- Endless track of a pool robot: it grips tile, liner and concrete, and passes drive between a front wheel and a rear one: from front to rear on the motor's side, from rear to front on the other.
- 80,000 a year, two per machine.
- Wheels: 38 and 20 teeth at 10.39 mm pitch, pitch radii 62.84 and 33.08 mm, axles 337.3 mm apart and fixed. There is no tensioner.
- Wheel tooth gaps: about 6.5 mm wide at the mouth; at the floor, 4.1 mm below the pitch line, 5.2 mm on the large wheel and 4.9 mm on the small one. That is at the outboard end of the wheel's teeth; toward the wheel's inner edge the gaps grow about 0.6 mm wider and their floor lies 0.3 mm lower.
- Across the wheel, from its inner edge: teeth to 30.3 mm, then a groove 7.8 mm below the pitch line, then a flange at 37 mm.
- The floor is 5.7 mm below the pitch line.
- Pull: up to 52 N on a dry deck, 244 N if the machine jams at full motor torque.
- Chlorinated water, sun.

With fixed axles the track has to make its own tension. It is moulded as a closed loop in TPE of Shore 85 A, 2% short, and stretched about 20 mm over the wheels. That puts about 45 N in each run, so the slack run of a new track stays taut up to about 90 N of pull, above the 52 N of a dry deck. A 244 N jam slackens it and may let teeth jump; that needs a test. TPE also relaxes while it is held stretched: once less than 26 N is left in each run, the dry deck slackens it too, so the test must include an aged track.

The band is 36 mm wide and 2.5 mm thick, 90 mm², so even the jam gives only 2.7 N/mm².

Inside are 94 teeth, 5.8 mm wide at the root, with about 0.8 mm of play at the mouth of the wheel's gaps at their outboard end, and about 1.4 mm at the wheel's inner edge. On the outboard 5.5 mm they are 3.5 mm taller and run in the groove, which keeps the track from walking off. Outside, 47 lugs stand 4 mm high, one to every two teeth. They taper from 9.2 to 2.4 mm, so they leave the mould and still bend at the tip.

The model, in CadQuery:

```python
"""Track. As it lies on the wheels: stretched by 20 mm, which gives about 45 N in each run.

The origin lies on the large wheel's axle, in the machine's centre plane. X runs to the small wheel
and Z outboard; the wheels' inner edge is at Z = 154.5.
"""

import math
import cadquery as cq

WHEELBASE = 337.3
TRACK_TEETH, LARGE_TEETH, SMALL_TEETH = 94, 38, 20
TOOTH_PITCH = 10.391
LARGE_R, SMALL_R = (n * TOOTH_PITCH / math.tau for n in (LARGE_TEETH, SMALL_TEETH))
SLOPE = math.degrees(math.asin((LARGE_R - SMALL_R) / WHEELBASE))
BELT_IN, BELT_OUT, LUG_TOP, TOOTH_TIP, GUIDE_TIP = -0.8, 1.7, 5.7, -3.8, -7.3  # from the pitch line
TRACK_IN = 155
GUIDE_IN = 185.5
TRACK_OUT = 191


def polar(r, degrees, centre=(0, 0)):
    return centre[0] + r * math.cos(math.radians(degrees)), centre[1] + r * math.sin(math.radians(degrees))


def chain(steps):
    """A closed wire: each step is (start,) for a line or (start, middle) for an arc, and ends at the next start."""
    edges = []
    for step, following in zip(steps, steps[1:] + steps[:1]):
        a, b = cq.Vector(step[0]), cq.Vector(following[0])
        if len(step) > 1 and (cq.Vector(step[1]) - a).cross(b - a).Length > 1e-4:
            edges.append(cq.Edge.makeThreePointArc(a, cq.Vector(step[1]), b))
        elif (b - a).Length > 1e-6:
            edges.append(cq.Edge.makeLine(a, b))
    return cq.Wire.assembleEdges(edges)


def on_loop(s, lift, z, share=1):
    """The point s along the track's pitch line from its front, lifted outward; the line has a share of its fitted length."""
    a, (large, small, base) = math.radians(SLOPE), (share * size for size in (LARGE_R, SMALL_R, WHEELBASE))
    wrap, run = large * (math.pi / 2 + a), base * math.cos(a)
    half = wrap + run + small * (math.pi / 2 - a)
    s = (s * 2 * half / (TRACK_TEETH * TOOTH_PITCH) + half) % (2 * half) - half
    t = abs(s)
    if t < wrap:
        x, y = polar(large + lift, 180 - math.degrees(t / large))
    elif t < wrap + run:
        x, y = polar(t - wrap, -SLOPE, polar(large + lift, 90 - SLOPE))
    else:
        x, y = polar(small + lift, math.degrees((half - t) / small), (base, 0))
    return x, math.copysign(y, s), z


def teardrop(lift, z, share=1):
    at = lambda r, angle, x: (*polar(share * r + lift, angle, (share * x, 0)), z)
    return chain([(at(LARGE_R, 90 - SLOPE, 0), at(LARGE_R, 180, 0)), (at(LARGE_R, SLOPE - 90, 0),),
                  (at(SMALL_R, SLOPE - 90, WHEELBASE), at(SMALL_R, 0, WHEELBASE)), (at(SMALL_R, 90 - SLOPE, WHEELBASE),)])


def track_teeth(tip, tip_half, z, share):
    steps = []
    for k in range(TRACK_TEETH):
        at = lambda along, lift: on_loop(k * TOOTH_PITCH + along, lift, z, share)
        steps += [(at(-2.9, BELT_IN),), (at(-tip_half, tip),), (at(tip_half, tip),), (at(2.9, BELT_IN), at(TOOTH_PITCH / 2, BELT_IN))]
    return chain(steps)


def extruded(wire, amount):
    return cq.Workplane("XY").add(wire).toPending().extrude(amount)


share = 1

tread = []
for k in range(1, TRACK_TEETH, 2):
    at = lambda along, lift: on_loop(k * TOOTH_PITCH + along, lift, TRACK_IN, share)
    tread += [(at(-4.6, BELT_OUT), at(-2.6, BELT_OUT + 1.4)), (at(-1.2, LUG_TOP - 0.02),), (at(1.2, LUG_TOP - 0.02), at(2.6, BELT_OUT + 1.4)), (at(4.6, BELT_OUT), at(TOOTH_PITCH, BELT_OUT))]

envelope = cq.Solid.makeLoft(
    [teardrop(lift, z, share) for lift, z in ((LUG_TOP + 1, TRACK_IN - 1), (LUG_TOP + 1, TRACK_OUT - 3), (BELT_OUT + 1, TRACK_OUT + 1))],
    True,
)

result = (
    extruded(chain(tread), TRACK_OUT - TRACK_IN)
    .intersect(cq.Workplane(obj=envelope))
    .cut(extruded(track_teeth(TOOTH_TIP, 2.4, TRACK_IN, share), GUIDE_IN - TRACK_IN))
    .cut(extruded(track_teeth(GUIDE_TIP, 2, GUIDE_IN, share), TRACK_OUT - GUIDE_IN))  # taller guide teeth
)
```
